On the right of a pizza oven, something has to stand on the steel deck and hold both the door's hinge plate and the front plate of the baking chamber. Take x from the centre, y toward the door and z from the worktop. The deck's top is at z = 73.8. The hinge plate's outer face lies at x = 216, with M4 nuts at y = −20 and 148, both at z = 106. The front plate's back is at y = 179.2, and its screw, a 3.5 mm tapping screw, comes in at x = 209, z = 84. Expect 36 N down from the chamber. The open door, with a hand on it, adds 38 N down at the front nut and 19 N up at the rear one. Room outward ends at x = 240. The air is warm; 20,000 a year.

The loads are small but act in two planes, on the hinge's side and on the chamber's front. An angle with one folded tab serves both. It is pierced and blanked from 1.2 mm galvanised steel, then folded, and its 13 mm foot is spot-welded to the deck.

The web stands against the hinge plate from y = −32 to 177 and is 40 mm high at the two nuts. The nuts are 168 mm apart, which keeps the door's tilting force at the rear one down to 19 N. Their holes are 5 mm for M4 screws, so the hinge can be shifted by half a millimetre each way to line up the door. Between them the web dips to 14 mm above the deck.

At the front, a tab 13 mm high turns inward behind the front plate. It has a 2.6 mm pilot, so the chamber's screw cuts its own thread and no nut is needed.

The model, in FreeCAD:

```python
"""Right cheek. An angle, spot-welded on the deck: its web carries the hinge plate, its tab the front plate."""

import math

import FreeCAD as App
import Part
from FreeCAD import Vector

HEIGHT = 280
BASE_T = 3
BAND_Z = 70
ST35_PILOT = 2.6
CHASSIS_T = 0.8
CHASSIS_Z = BAND_Z + BASE_T
DECK_Z = CHASSIS_Z + CHASSIS_T
CHEEK_T, CHEEK_REAR, CHEEK_FOOT, CHEEK_DIP_Z, TAB_X, TAB_W, TAB_SCREW_Z = 1.2, -32, 13, 88, 209, 13, 84
PLATE_T = 0.8
PLATE_Y = 180
PLATE_BACK = PLATE_Y - PLATE_T
HINGE_X = 216
PIVOT_Z = 106
RAIL_H = 16
RAIL_SCREW_YS = (-20, 148)
ARM_SCREW_HOLE = 5
FORE = Vector(0, 1, 0)
AFT = Vector(0, -1, 0)


def level(z):
    """The level plane at z, with x and y as its sketch axes."""
    return App.Placement(Vector(0, 0, z), App.Rotation())


def across(y):
    """The upright plane at y, with x and z as its sketch axes."""
    return App.Placement(Vector(0, y, 0), App.Rotation(Vector(1, 0, 0), 90))


def strip(points, t, r=None):
    """The section of bent sheet: t thick to the left of the line through points, with inside radius r."""
    r = r or max(1, t)
    near = [Vector(x, y, 0) for x, y in points]
    left = [Vector(a.y - b.y, b.x - a.x, 0).normalize() for a, b in zip(near, near[1:])]
    mitres = [left[0], *((a + b) * (1 / (1 + a.dot(b))) for a, b in zip(left, left[1:])), left[-1]]
    far = [p + m * t for p, m in zip(near, mitres)]
    outer = [a.cross(b).z > 0 for a, b in zip(left, left[1:])]
    corners = near + far[::-1]
    radii = [0, *(r + t * o for o in outer), 0, 0, *(r + t * (not o) for o in outer[::-1]), 0]
    edges, start = [], corners[0]
    for a, p, b, radius in zip(corners, corners[1:], corners[2:] + corners[:1], radii[1:]):
        if radius:
            u, v = (a - p).normalize(), (b - p).normalize()
            half = u.getAngle(v) / 2
            setback = radius / math.tan(half)
            middle = p + (u + v).normalize() * (radius / math.sin(half) - radius)
            edges.append(Part.LineSegment(start, p + u * setback).toShape())
            edges.append(Part.Arc(p + u * setback, middle, p + v * setback).toShape())
            start = p + v * setback
        else:
            edges.append(Part.LineSegment(start, p).toShape())
            start = p
    edges.append(Part.LineSegment(start, corners[0]).toShape())
    return Part.Face(Part.Wire(edges))


t, top, front = CHEEK_T, PIVOT_Z + RAIL_H / 2, PLATE_BACK - 2 * CHEEK_T

section = strip([(HINGE_X, top), (HINGE_X, DECK_Z), (HINGE_X + CHEEK_FOOT, DECK_Z)], t)
cheek = section.transformed(across(CHEEK_REAR).toMatrix()).extrude(FORE * (front - CHEEK_REAR))

dip_rear, dip_front = RAIL_SCREW_YS[0] + 14, RAIL_SCREW_YS[1] - 20
dip = Part.makeBox(t, dip_front - dip_rear, HEIGHT - CHEEK_DIP_Z, Vector(HINGE_X, dip_rear, CHEEK_DIP_Z))
dip = dip.makeFillet(12, [e for e in dip.Edges if abs(e.Length - t) < 0.01])
cheek = cheek.cut(dip)

cheek = cheek.makeFillet(4, [e for e in cheek.Edges
                             if abs(e.CenterOfMass.z - top) < 0.01 and abs(e.Length - t) < 0.01])
cheek = cheek.makeFillet(3, [e for e in cheek.Edges
                             if abs(e.CenterOfMass.x - HINGE_X - CHEEK_FOOT) < 0.01 and abs(e.Length - t) < 0.01])

section = strip([(HINGE_X + t, front - 5), (HINGE_X + t, PLATE_BACK), (TAB_X - 6, PLATE_BACK)], t)
tab = section.transformed(level(TAB_SCREW_Z - TAB_W / 2).toMatrix()).extrude(Vector(0, 0, TAB_W))
cheek = cheek.fuse(tab).removeSplitter()
cheek = cheek.makeFillet(2, [e for e in cheek.Edges
                             if abs(e.CenterOfMass.x - TAB_X + 6) < 0.01 and abs(e.Length - t) < 0.01])

cheek = cheek.cut(Part.makeCylinder(ST35_PILOT / 2, t, Vector(TAB_X, PLATE_BACK, TAB_SCREW_Z), AFT))
for y in RAIL_SCREW_YS:
    cheek = cheek.cut(Part.makeCylinder(ARM_SCREW_HOLE / 2, t, Vector(HINGE_X, y, PIVOT_Z), Vector(1, 0, 0)))

result = cheek
Part.show(result)
```
